This plate closes the underside of a vacuum valve body and carries a pneumatic gate drive. Positions are from the stem's axis, x along the plate.

- Above: body pad 240 x 70 mm, round-ended opening 206 x 40 mm, M8 threads at x ±110, y ±27. The joint must be vacuum tight.
- Below, two frame feet: M8 screws at x ±58, y ±23, reaching 8.5 mm in, and 6 mm dowels at x ±58, y 0, reaching 9 mm in.
- Below, the bellows unit: 37.9 mm pilot, 2 mm long; M5 screws at x ±27, y ±27, reaching 9 mm in; a face seal between 42 and 49 mm diameter.
- A 30 mm stem passes through and swings 1 mm sideways at the upper face.
- Worst load: 2,300 N along y, 139 mm above the lower face.
- Vacuum to 1e-7 mbar, 90 °C, nothing that traps gas.
- 600 a year.

The plate faces vacuum and needs sealing faces on both sides, so it is 304, milled from plate on both faces and passivated.

The upper seal is a 3.53 mm cord in a racetrack groove, 216 x 50 mm on its centre line. That path is 489 mm long, which suits a stock AS568-258 ring. The groove is 2.7 mm deep, a squeeze of 24%, and leaves a 2.7 mm land round the body's opening.

The M5 and M8 holes lie under this groove, so they set the thickness. Thread and drill point take 13 mm, the groove 2.7, and 3.3 mm of metal stays between them: 19 mm in all. No thread opens into the vacuum.

The load's moment at the lower face is 2,300 N x 139 mm = 320 N m. Over the 46 mm between the foot screw rows, that is 3.5 kN a screw.

The 38 mm bore locates the pilot and leaves the swinging stem 3 mm.

The part in FreeCAD (millimetres):

```python
"""Bonnet flange."""

import FreeCAD as App
import Part
from FreeCAD import Vector

THICK = 70  # the plate's width, along y
EDGE = 0.5
PORT = 9.73  # Rp1/8 pipe thread; this plate has none
CORE = {3: 2.5, 5: 4.2, 6: 5, 8: 6.8, 10: 8.5, PORT: 8.8}
CLEAR = {3: 3.4, 5: 5.5, 6: 6.4, 8: 9}
CHIP_ROOM, REAM_ROOM, REAM_STOCK = 2.5, 1, 0.2  # the drill goes deeper than tap and reamer
FLANGE_L, FLANGE_T = 240, 19
MOUNT = (110, 27)
STEM_HOLE = 38
RACE_L = 216
RACE_W = 50
RACE_GROOVE = 4.6
RACE_DEPTH = 2.7
PLATE_SCREWS, PLATE_THREAD = (27, 27), 10.5
FOOT_SCREWS = (58, 23)
FOOT_PIN_D = 6
FOOT_PIN_HOLE = 10
FOOT_THREAD = 10.5


def four(x, y):
    return [(x, y), (-x, y), (-x, -y), (x, -y)]


def holes(shape, d, depth, points=((0, 0),)):
    """Holes from the underside, z = 0, upwards."""
    drills = [Part.makeCylinder(d / 2, depth, Vector(x, y, 0)) for x, y in points]
    return shape.cut(Part.makeCompound(drills))


def tapped(shape, d, depth, points=((0, 0),)):
    shape = holes(shape, d, depth, points)
    return holes(shape, CORE[d], depth + CHIP_ROOM, points)


def reamed(shape, d, depth, points):
    shape = holes(shape, d, depth, points)
    return holes(shape, d - REAM_STOCK, depth + REAM_ROOM, points)


def slot(length, width, z, height):
    r = width / 2
    x = length / 2 - r
    wire = Part.Wire([
        Part.LineSegment(Vector(-x, -r, z), Vector(x, -r, z)).toShape(),
        Part.Arc(Vector(x, -r, z), Vector(x + r, 0, z), Vector(x, r, z)).toShape(),
        Part.LineSegment(Vector(x, r, z), Vector(-x, r, z)).toShape(),
        Part.Arc(Vector(-x, r, z), Vector(-x - r, 0, z), Vector(-x, -r, z)).toShape(),
    ])
    return Part.Face(wire).extrude(Vector(0, 0, height))


def end_edges(shape):
    return [e for e in shape.Edges if e.BoundBox.ZLength < EDGE]


flange = Part.makeBox(FLANGE_L, THICK, FLANGE_T, Vector(-FLANGE_L / 2, -THICK / 2, 0))
flange = flange.makeChamfer(EDGE, end_edges(flange))
flange = holes(flange, STEM_HOLE, FLANGE_T)
flange = holes(flange, CLEAR[8], FLANGE_T, four(*MOUNT))
flange = tapped(flange, 8, FOOT_THREAD, four(*FOOT_SCREWS))
flange = reamed(flange, FOOT_PIN_D, FOOT_PIN_HOLE, [(s * FOOT_SCREWS[0], 0) for s in (1, -1)])
flange = tapped(flange, 5, PLATE_THREAD, four(*PLATE_SCREWS))
race_z = FLANGE_T - RACE_DEPTH
race = slot(RACE_L + RACE_GROOVE, RACE_W + RACE_GROOVE, race_z, RACE_DEPTH)
race = race.cut(slot(RACE_L - RACE_GROOVE, RACE_W - RACE_GROOVE, race_z, RACE_DEPTH))
flange = flange.cut(race)

result = flange
Part.show(result)
```
